Sixteen of these fingers reach under a filled bag between conveyor rollers that leave 26 mm free. Each hangs upright in a 90° vee groove 139 mm long, pulled in by two eyes with 12.9 mm bores, 58 and 128 mm below the groove's top. From the upright's axis, the finger must reach about 200 mm inward, with its centreline 165.5 mm below the groove's top. The worst load is 110 N down at the tip. Bags slide over it as it swings in and out, up to 30 times a minute, and must not tear. It works in dust from feed and cement, and 1,600 a year are needed.

A bent rod gives upright and finger in one piece, with no weld at the corner where the moment is largest. Rod of 12.7 mm fits the eyes and leaves about 6.7 mm to each roller. At the corner, 110 N × 201.5 mm over a section modulus of 201 mm³ makes 110 MPa, within what 304 stainless carries. Stainless also suits the dust.

The bend radius is 25.4 mm, twice the rod. The upright starts 2.5 mm below the groove's top and stays straight until just past the groove's lower end, so it is supported all along.

The last 20 mm taper from 12.7 to 6 mm so that the tip finds its way under the bag, and the nose is rounded to 2 mm. The taper is cut after bending, and the rod is polished so that bags slide off.

The part in CadQuery (millimetres):

```python
"""Tine. From the top of its leg."""

import cadquery as cq

TINE_D = 12.7
TINE_TOP = -52
TINE_Z = -215
TINE_BEND = 25.4
TINE_REACH = 201.5
TINE_TIP, TINE_TAPER, TINE_NOSE_R = 6, 20, 2
LEFT = cq.Vector(-1, 0, 0)

drop = TINE_Z - TINE_TOP
path = (
    cq.Workplane("XZ")
    .lineTo(0, drop + TINE_BEND)
    .tangentArcPoint((-TINE_BEND, drop), relative=False)
    .lineTo(TINE_TAPER - TINE_REACH, drop)
)
tine = cq.Workplane("XY").circle(TINE_D / 2).sweep(path)
tine = tine.faces(">Z").edges().chamfer(0.5)

taper = cq.Solid.makeCone(
    TINE_D / 2, TINE_TIP / 2, TINE_TAPER, cq.Vector(TINE_TAPER - TINE_REACH, 0, drop), LEFT
)
tine = tine.union(cq.Workplane(obj=taper))
tine = tine.faces("<X").edges().fillet(TINE_NOSE_R)  # no edge to tear a bag

result = tine
```
